Inside the end of a prosthetic socket, this plate and a threaded anchor below clamp a rigid foam base between them without crushing it. Datum is the floor of the plate's recess in the foam, 51.6 mm across and 5 mm deep. Under that floor the foam is 10 mm thick, and we can mould any hole through it within 18 mm of the axis. The anchor's flat face lies 10 mm below the datum; four M6 screws come up through it at 10.2 mm radius and reach 9 mm past that face. An O-ring of 38 mm bore and 2 mm cord lies in the recess's floor. The socket holds by suction, so no air may leak through. The wearer's pad lies on top. Loads are 120 N m of bending, 30 N m of twist and 1000 N. We fit one to each of 3,000 legs a year.

To spare the foam, the plate has a boss exactly 10 mm long that lands on the anchor, metal to metal. The boss is a 27 mm square with 4 mm corners: in a matching hole it cannot turn, so twist goes into the foam through its flats. It also leaves 3.3 mm of metal outside each screw. With 120 N m tipping the plate over the boss's edge, the two far screws, 20.7 mm away, see 2.9 kN each, which M6 bears easily. Their holes are blind and end 1.3 mm under the top, so no air passes, and the rim presses on the O-ring. The rim is 51 mm across and 2 mm thick at its edge; from there its top slopes up to the middle, which is 32 mm across and 5 mm thick for the threads, flush with the foam. 7075 keeps it light. Boss and crown are turned from bar, and the boss is then milled square.

CAD program (FreeCAD, mm):

```python
"""Anchor plate."""

import math

import FreeCAD as App
import Part
from FreeCAD import Vector

FLOOR_T, CAP_PLATE_D, CAP_PLATE_T, ANCHOR_SCREWS, ANCHOR_SCREW_R, ANCHOR_TAP = 10, 51, 5, 4, 10.2, 12.2
PLATE_BOSS = 27
PLATE_BOSS_R = 4
PLATE_RIM_T = 2
AIR_SEAL_ID = 38


def drilled(at, way, d, depth, tip):
    """A hole from at along way; tip is the size of the drill whose point ends it."""
    hole = Part.makeCylinder(d / 2, depth, at, way)
    point = Part.makeCone(tip / 2, 0, 0.3 * tip, at + way * depth, way)
    return hole.fuse(point)


def anchor_screws():
    angles = [math.radians((180 + 360 * i) / ANCHOR_SCREWS) for i in range(ANCHOR_SCREWS)]
    return [Vector(ANCHOR_SCREW_R * math.cos(a), ANCHOR_SCREW_R * math.sin(a), 0) for a in angles]


def plate_boss():
    corner = Vector(-PLATE_BOSS / 2, -PLATE_BOSS / 2, -FLOOR_T)
    block = Part.makeBox(PLATE_BOSS, PLATE_BOSS, FLOOR_T, corner)
    upright = [e for e in block.Edges if e.BoundBox.ZLength > FLOOR_T / 2]
    return block.makeFillet(PLATE_BOSS_R, upright)


def anchor_plate_blank():
    r, boss = CAP_PLATE_D / 2, AIR_SEAL_ID / 2 - 1
    points = [(0, 0), (r, 0), (r, PLATE_RIM_T), (boss - 2, CAP_PLATE_T), (0, CAP_PLATE_T), (0, 0)]
    profile = Part.Face(Part.makePolygon([Vector(x, 0, z) for x, z in points]))
    return profile.revolve(Vector(0, 0, 0), Vector(0, 0, 1), 360)


part = anchor_plate_blank().fuse(plate_boss()).removeSplitter()
for place in anchor_screws():
    part = part.cut(drilled(place - Vector(0, 0, FLOOR_T), Vector(0, 0, 1), 6, ANCHOR_TAP, 5))

result = part
Part.show(result)
```
